Theatre staff turn this part by hand to clamp a burr attachment to a surgical tool's carriage. Datum: the carriage's front face C.

- Attachment: a flange 10.2 mm across reaches 1.8 mm ahead of C, and a 9 mm barrel continues forward.
- Carriage: M11 × 0.5 for 5 mm behind C, then 10.97 mm across up to 10 mm behind C, then thicker.
- Twelve notches ring the carriage 7 mm behind C. Two bought 2 mm balls, opposite each other under a bought spring band 2.5 mm wide and 0.45 mm thick, drop into them when the attachment is home. This part carries balls and band.
- A guard with a 15.2 mm bore slides over it all. It must pass only when the balls are down, with the band 14.84 mm across.
- Axial load up to 94 N; bending is taken elsewhere.
- The balls must not fall inward when it is off.
- Steam at 134 °C; 600 a year.

Hands need length and grip, but the guard allows only 15.2 mm. So the nut is 14.6 mm across and 13 mm long, with its front 8.7 mm knurled. Wet gloves would slip on a smooth nut, so 57 straight grooves, 0.25 mm deep and at 0.8 mm pitch, run along that length. They are cut, not rolled, so that the nut stays 14.6 mm across; over the knurl it may measure 14.8 mm at most.

Inside, a lip of 9.1 mm bore passes the barrel and bears on the flange. Behind it come 4.6 mm of thread, about eight turns of it engaged, and a plain 11.1 mm skirt over the carriage's land.

The band lies in a groove 2.65 mm wide and 13.9 mm across. With the balls down it clears the guard by 0.14 to 0.18 mm all round. Between notches the balls lift it by about 0.5 mm, and the guard will not go on.

A nut that is not fitted comes tight at any angle, but the notches stand 30° apart. Turned back to the last one, it leaves the flange up to 0.04 mm of end play, so it holds the attachment but does not clamp it. The lip is therefore made 1.25 mm thick, 0.05 mm more than its place needs, and its rear face is skimmed on fitting until the nut comes tight just as the balls drop. That takes off 0.04 mm at most. A lip that needs no skimming holds the nut 0.05 mm forward, where the notches' edges lift the balls by 0.04 mm, and the band still clears the guard by 0.14 mm. That fits the nut to one carriage and one attachment: a flange 0.01 mm thinner lets it turn 7° further, and the balls miss their notches. So the three must be marked and kept as a set, and a new attachment needs a new nut fitted to it.

The two ball holes, 2.05 mm across, are drilled from outside and stopped just as the drill's full diameter reaches the skirt's bore. Its cone leaves a small lip on two sides that keeps each ball in.

Stainless 303 is turned, threaded, grooved and knurled on the bar.

The model, in build123d:

```python
"""Retaining nut. Its origin is the middle of its front face, 3 mm ahead of the carriage's front face C, and X runs rearward."""

import math
from build123d import *

EDGE = 0.3  # lead-in chamfer
DRILL_POINT = 140
JIG_POINT = 118
RETAINER_X, RETAINER_OUTSIDE = -45, dict(knurl=(8.7, 14.6), groove=(2.65, 13.9), rim=(1.65, 14.6))
RETAINER_INSIDE = dict(lip=(1.25, 9.1), run_out=(1.15, 10.5), thread=(4.6, 11), skirt=(6, 11.1))  # the lip has 0.05 to skim off its rear face on fitting
KNURL_GROOVES, KNURL_DEPTH = 57, 0.25  # straight and cut, at 0.8 pitch
LOCK_HOLE = 2.05
LOCK_SEAT = 5.54
NOTCHES = 12


def length_of(steps):
    return sum(step[0] for step in steps.values())


def span(steps, name):
    """Where the named step begins and ends."""
    start = length_of(dict(list(steps.items())[:list(steps).index(name)]))
    return start, start + steps[name][0]


def corners(steps):
    """The (station, radius) corners of a row of steps."""
    points = [p for name, step in steps.items() for p in zip(span(steps, name), (step[1] / 2, step[-1] / 2))]
    return [p for p, before in zip(points, [None, *points]) if before is None or math.dist(p, before) > 1e-6]


def lead_in(points, side, near, far):
    """The corners with a chamfer at each end; side is 1 on a shaft and -1 in a bore."""
    (x0, r0), (x1, r1) = points[0], points[-1]
    front = [(x0, r0 - side * near), (x0 + near, r0)] if near and points[1][1] == r0 and points[1][0] - x0 > 1.5 * near else [points[0]]
    rear = [(x1 - far, r1), (x1, r1 - side * far)] if far and points[-2][1] == r1 and x1 - points[-2][0] > 1.5 * far else [points[-1]]
    return front + points[1:-1] + rear


def edge_of(outside, inside):
    """The chamfer that the thinner end wall has room for."""
    if not inside:
        return EDGE
    wall = min(corners(outside)[k][1] - corners(inside)[k][1] for k in (0, -1))
    return EDGE if wall > 1.1 else 0.15 if wall > 0.65 else 0


def half_section(outside, inside=None, edge=None):
    """The half section of a round piece along X."""
    edge = edge_of(outside, inside) if edge is None else edge
    bore = lead_in(corners(inside), -1, edge, edge) if inside else [(0, 0), (length_of(outside), 0)]
    return Face(Wire.make_polygon(lead_in(corners(outside), 1, edge, edge) + bore[::-1]))


def hole(at, along, steps, point=DRILL_POINT, mouth=0.0, far=0.0):
    """A stepped hole from its mouth inward, to the drill's point or a flat floor; mouth and far are the chamfers at its ends."""
    wall = lead_in(corners(steps), -1, mouth, far)
    tip = wall[-1][0] + wall[-1][1] / math.tan(math.radians(point / 2))
    solid = Solid.revolve(Face(Wire.make_polygon([(0, 0, 0), *((r, 0, z) for z, r in wall), (0, 0, tip)])), 360, Axis.Z)
    return solid.moved(Plane(at, z_dir=along).location)


LOCK_X = RETAINER_X + sum(span(RETAINER_OUTSIDE, "groove")) / 2
NOTCH_WAYS = [Vector(0, 0, 1).rotate(Axis.X, 360 / NOTCHES * k) for k in range(NOTCHES)]
LOCK_WAYS = NOTCH_WAYS[::NOTCHES // 2]

r = RETAINER_OUTSIDE["rim"][1] / 2
with BuildPart() as nut:
    revolve(half_section(RETAINER_OUTSIDE, RETAINER_INSIDE), Axis.X)
    with BuildSketch(Plane.YZ):  # the knurl: squares on their corners cut V-grooves
        with PolarLocations(r, KNURL_GROOVES, 180 / KNURL_GROOVES):
            Rectangle(KNURL_DEPTH * math.sqrt(2), KNURL_DEPTH * math.sqrt(2), rotation=45)
    extrude(amount=RETAINER_OUTSIDE["knurl"][0], mode=Mode.SUBTRACT)
    for out in LOCK_WAYS:  # the drill's cone leaves a lip that keeps each ball when the nut is off
        add(hole(Vector(LOCK_X - RETAINER_X, 0, 0) + out * r, -out, dict(bore=(r - LOCK_SEAT, LOCK_HOLE)), JIG_POINT), mode=Mode.SUBTRACT)

result = nut.part
```
